A small box for air regulators and pilot valves hangs under a shelf, against the left wall of a chemical cabinet. This is its upper plate, from which the whole box hangs: about 60 N.

x counts from the cabinet's middle, y from its front. The wall is at x -388, and a removable cover closes the box at x -206. The box's front and back plates, PVC and 10 thick, have their inner faces at y 22 and 270 and are cemented to this one. Two M5 screws come down through the shelf at x -247, y 50 and x -357, y 150, and reach 10 mm below it. A 4 mm sensor cable enters at x -230, y 215 and should be held there. Fumes surround the box. Allow for 80 a year.

Solvent cement needs like material, so this plate is PVC, as its neighbours are. It is routed from 10 mm sheet to 182 x 248 mm and fills the space between wall, cover, front and back.

The thickness comes from the screws. They reach 10 mm below the shelf, so the plate is tapped M5 right through and uses all of that length, with no nuts to hold inside a crowded box. Even the whole 60 N on one screw is little for ten millimetres of thread in PVC. The two stand on a diagonal and pull the plate flat against the shelf, which steadies the box.

The cable's hole is tapped M12 x 1.5 right through, for a PVDF cable gland that screws in from below, clamps the 4 mm cable and seals round it. A plain hole of 4 mm, the size of the cable, would leave hardly a gap for fumes but no squeeze either: in hard PVC the cable could slide, so it wouldn't be held. The plate has no other features, and one set-up cuts it.

CAD program (CadQuery, mm):

```python
"""Pneumatic box top."""

import cadquery as cq

BAY_W = 800
SHEET = 12
IN_X = BAY_W / 2 - SHEET
EMPTY_Y = 215
EMPTY_HOLE = (-230, EMPTY_Y)  # the sensor cable enters the box here
BOX_X = -206
BOX_BACK = 280
BOX_T = 10
BOX_SCREWS = ((-247, 50), (-357, 150))

result = (
    cq.Workplane("XY", origin=(-IN_X, SHEET + BOX_T, 0))
    .box(BOX_X + IN_X, BOX_BACK - SHEET - 2 * BOX_T, BOX_T, centered=False)
    .faces(">Z")
    .workplane(origin=(0, 0, 0))
    .pushPoints(BOX_SCREWS)
    .hole(5)
    .faces(">Z")
    .workplane(origin=(0, 0, 0))
    .pushPoints([EMPTY_HOLE])
    .hole(12)  # M12 x 1.5, for the gland that clamps the cable
)
```
